At the end of each drone arm this part joins the rotor motor to a 40 mm carbon tube; 20,000 are needed a year, in spray mist. From the crossing of tube and rotor axes, x outboard and z up, the tube ends at x −40 with a 4.1 mm key hole on top at x −66, a separate lower clamp half takes M4 screws at x −81 and −51, y ±28.5, and cover screws pass at x −64, y ±29. The motor sits at z 27 on four M5 screws at radius 29, on the axes, with a 46 mm cap under its middle and air inlets from radius 35 outward; a controller hangs on M3 standoffs from z 20 at (−27, ±42) and (21, ±45), inside a cover of 55 mm radius at z 27, and the rotor lifts with 209 N and twists with 10 N·m.

The shape joins a half saddle, a plate, bosses and thin arms, which would waste most of a billet. At 20,000 a year die casting in A380 pays for its tool, and only the threads and the tube's bore are cut afterwards: a casting strays by a tenth of a millimetre or so, too much for a bore with 0.02 mm of play.

The saddle grips 48 mm of tube in a 40.02 mm bore and stops 1 mm above the tube's middle, so the clamp closes on the tube and not on itself. A bulkhead at the tube's end carries the motor plate. There, 209 N × 41 mm bends a wall about 49 mm wide and 4.8 mm thick with roughly 46 MPa; two gussets help.

The plate is 5 mm thick and 64 mm across, so it leaves most of the motor's air inlets open. A 47 mm hole clears the bearing cap. Four narrow arms reach out to the controller's standoffs and end at 54.4 mm, just inside the cover. An M4 boss on top takes the key screw. Paint keeps the aluminium from touching carbon, beside which it would corrode in wet salts. The bore is cut before painting, wider by twice the coat's thickness, so that 40.02 mm remains.

CAD program (build123d, mm):

```python
"""Motor mount."""

import math
from build123d import *

DRAFT = 1.5
TUBE_D = 40
TUBE_SETBACK = 40
NECK_SCREWS = [(-64, s * 29) for s in (-1, 1)]
SADDLE_EAR = 9
PITCH = {2: 0.4, 3: 0.5, 4: 0.7, 5: 0.8, 6: 1, 8: 1.25}
UP, DOWN = (0, 0, 1), (0, 0, -1)
CLAMP_PLAY = 0.02
MOUNT_TOP, MOUNT_T, MOUNT_D, MOUNT_HOLE, SADDLE_FROM, SADDLE_Y, SADDLE_WALL, SADDLE_SPLIT = 27, 5, 64, 47, -88, 34.5, 3.5, 1
MOTOR_BOLT_R, SADDLE_BOLTS = 29, [(x, s * 28.5) for x in (-81, -51) for s in (-1, 1)]
POD_KEY_X = -66
POD_KEY_Z = 24
MOUNT_REACH = 54.4
BULKHEAD = [(SADDLE_EAR, 32), (MOUNT_TOP, 21.5)]  # height, half width: it spreads onto the clamp's ears
ESC_POSTS = [(x, s * y) for x, y in ((-27, 42), (21, 45)) for s in (-1, 1)]
ESC_EAR_Z = 20


def polar(r, angle):
    return r * math.cos(math.radians(angle)), r * math.sin(math.radians(angle))


def lean(height, angle=DRAFT):
    return abs(height) * math.tan(math.radians(angle))


def mirrored(half):
    """A closed outline from its points on one side of the first axis."""
    return [*half, *((u, -v) for u, v in reversed(half) if v)]


def inset(points, by):
    """The outline with every side moved inward."""
    corners = [Vector(*p) for p in points]
    sides = list(zip(corners, corners[1:] + corners[:1]))
    turn = math.copysign(1, sum(a.cross(b).Z for a, b in sides))
    normals = [Vector(0, 0, turn).cross(b - a).normalized() for a, b in sides]
    return [tuple(p + (m + n) * by / (1 + m.dot(n)))[:2] for p, m, n in zip(corners, normals[-1:] + normals, normals)]


def rectangle(u0, u1, v0, v1):
    return [(u0, v0), (u1, v0), (u1, v1), (u0, v1)]


def outline(points, plane=Plane.XY, r=0):
    with BuildSketch(plane) as sketch:
        Polygon(*points, align=None)
        if r:
            fillet(sketch.vertices(), r)
    return sketch.sketch


def level(z):
    return Plane.XY.offset(z)


def drafted(points, z0, z1, r=0, angle=DRAFT, plane=Plane.XY, mode=Mode.ADD):
    """A prism that narrows from z0 to z1."""
    loft([outline(points, plane.offset(z0), r), outline(inset(points, lean(z1 - z0, angle)), plane.offset(z1), r)], ruled=True, mode=mode)


def posts(points, d, z0, z1, angle=0, plane=Plane.XY, mode=Mode.ADD):
    """Round bosses of diameter d at z0, which widen toward z1 by the draft angle."""
    radii = (d / 2, d / 2 + lean(z1 - z0, angle))[::1 if z1 > z0 else -1]
    with Locations(*(plane.location * Pos(p[0], p[1], (z0 + z1) / 2) for p in points)):
        if angle:
            Cone(*radii, abs(z1 - z0), mode=mode)
        else:
            Cylinder(d / 2, abs(z1 - z0), mode=mode)


def bores(points, d, z0, z1, angle=0, plane=Plane.XY):
    posts(points, d, z0, z1, angle, plane, Mode.SUBTRACT)


def hole(at, along, d, depth, **more):
    return {"at": list(at), "along": list(along), "d": d, "depth": depth, **more}


def tapped(at, along, size, depth, blind=False, pitch=None):
    pitch = pitch or PITCH[size]
    return hole(at, along, round(size - pitch, 2), depth + 3 * pitch * blind, tap=size, tap_depth=depth, pitch=pitch, blind=blind)


def drilled(holes):
    """Cuts a table of drilled and tapped holes."""
    for h in holes:
        plane = Plane(tuple(h["at"]), z_dir=tuple(h["along"]))
        bores([(0, 0)], h.get("tap", h.get("ream", h["d"])), -0.01, h.get("tap_depth", h["depth"]) + 0.01, plane=plane)
        if h.get("blind"):
            bores([(0, 0)], h["d"], 0, h["depth"], plane=plane)


def window(front, rear, half_width):
    return rectangle(front, rear, -half_width, half_width)


MOTOR_BOLTS = [polar(MOTOR_BOLT_R, 90 * k) for k in range(4)]
MOUNT_UNDER = MOUNT_TOP - MOUNT_T
MOUNT_STEP = [(-TUBE_SETBACK, SADDLE_SPLIT), (1 - TUBE_SETBACK, MOUNT_UNDER)]  # the bulkhead's outboard face
MOUNT_HOLES = [*(tapped((x, y, MOUNT_TOP), DOWN, 3, MOUNT_TOP - ESC_EAR_Z) for x, y in ESC_POSTS), *(tapped((x, y, SADDLE_SPLIT), UP, 4, SADDLE_EAR - SADDLE_SPLIT) for x, y in SADDLE_BOLTS),
               tapped((POD_KEY_X, 0, POD_KEY_Z), DOWN, 4, POD_KEY_Z - TUBE_D / 2 + 0.5)]


def mount_casting():
    wall_x = -TUBE_SETBACK - 4
    with BuildPart() as mount:
        posts([(0, 0)], TUBE_D + 2 * SADDLE_WALL, SADDLE_FROM, -30, plane=Plane.YZ)
        drafted(rectangle(SADDLE_FROM - 1, -30, -SADDLE_Y, SADDLE_Y), SADDLE_SPLIT, SADDLE_EAR, angle=2)
        loft([outline(window(wall_x - 0.5 + lean(z - SADDLE_SPLIT, 2), -30, y), level(z)) for z, y in BULKHEAD], ruled=True)
        side = [(SADDLE_FROM, SADDLE_SPLIT), *MOUNT_STEP, (MOUNT_STEP[1][0], MOUNT_TOP), (SADDLE_FROM + 1, MOUNT_TOP)]
        extrude(outline(side, Plane.XZ), SADDLE_Y + 1, both=True, mode=Mode.INTERSECT)
        posts([(POD_KEY_X, 0)], 9, POD_KEY_Z, TUBE_D / 2, 3)
        posts([(0, 0)], MOUNT_D, MOUNT_UNDER, MOUNT_TOP, -3)
        posts(MOTOR_BOLTS, 12, MOUNT_UNDER, MOUNT_TOP, -3)
        drafted(mirrored([(-TUBE_SETBACK - 1, 20), (-12, 27)]), MOUNT_UNDER, MOUNT_TOP, angle=3)
        for x, y in ESC_POSTS:  # the arms' ends back the cover
            drafted(rectangle(24, MOUNT_REACH, -4.5, 4.5), MOUNT_UNDER, MOUNT_TOP, 3.5, 3, Plane.XY.rotated((0, 0, math.degrees(math.atan2(y, x)))))
        posts(ESC_POSTS, 7, ESC_EAR_Z, MOUNT_UNDER, 3)
        for y in (-18.2, 18.2):
            gusset = ((MOUNT_UNDER, -19, 1.8), (11, -37, 1.4))
            loft([outline(rectangle(-TUBE_SETBACK - 1, x, y - half, y + half), level(z)) for z, x, half in gusset], ruled=True)
        bores([(0, 0)], MOUNT_HOLE, MOUNT_UNDER, MOUNT_TOP, 4)
        bores([(0, 0)], TUBE_D + CLAMP_PLAY, SADDLE_FROM, -30, plane=Plane.YZ)
        bores(MOTOR_BOLTS, 5.4, MOUNT_UNDER, MOUNT_TOP, 3)
        bores(NECK_SCREWS, 3.2, SADDLE_SPLIT, SADDLE_EAR, 3)
    return mount.part


with BuildPart() as mount:
    add(mount_casting())
    drilled(MOUNT_HOLES)

result = mount.part
```
